- Ties the two arms of a push handle together, so that they swing as one and do not rack.
- The arms are tubes 25 across, with their axes 448 apart.
- A clamped plastic joint on each arm grips the bar. Its bore is 25 and reaches to 54 from the arm's axis. Tapping screws of 3.5 enter it from above and below at 38 from that axis.
- Somebody may lean on the middle of the bar with 400 N.
- It is touched and seen daily, and wiped with detergent.
- Needed: 2,000 a year.

Taken as a beam resting on the arms' axes, the bar bends with 400 × 448 / 4 = 44.8 N m. A 25 mm tube with a 2 mm wall has about 720 mm³ of section modulus, so it sees 62 MPa. 6063-T6 bears that easily and weighs a third of steel.

The section is constant, so I extrude it and saw it to length. Four shallow grooves run along it. At 422 long, each end stops 0.5 short of the arm's tube, which gives the joint nearly its whole depth to grip.

Near each end, 38 from the arm's axis, a 2.8 hole goes through the top wall and one through the bottom. The joint's screws form their threads there, so the bar can neither turn nor slide out. The middle, where the bending is greatest, stays free of holes. Powder coat gives the colour.

The part in CadQuery (millimetres):

```python
"""Crossbar. Its middle is the origin; the arms' axes lie at x = 224 and -224."""

import cadquery as cq

HANDLE_HALF = 224
TUBE_D = 25
TUBE_WALL = 2
TUBE_GROOVE = (4, 0.8)
TEE_SCREW = 38
SIDES = (1, -1)

start, end = 13 - HANDLE_HALF, HANDLE_HALF - 13
d, depth = TUBE_GROOVE

# An extruded tube with four grooves along it.
tube = (
    cq.Workplane("YZ", origin=(start, 0, 0))
    .circle(TUBE_D / 2)
    .circle(TUBE_D / 2 - TUBE_WALL)
    .extrude(end - start)
)
grooves = (
    cq.Workplane("YZ", origin=(start, 0, 0))
    .polarArray((TUBE_D + d) / 2 - depth, 45, 360, 4)
    .circle(d / 2)
    .extrude(end - start)
)

# Pilot holes in the top and the bottom of a tube that lies along x.
pilot_holes = (
    cq.Workplane("XY")
    .pushPoints([(s * (HANDLE_HALF - TEE_SCREW), 0) for s in SIDES])
    .circle(2.8 / 2)
    .extrude(TUBE_D, both=True)
)

result = tube.cut(grooves).cut(pilot_holes)
```
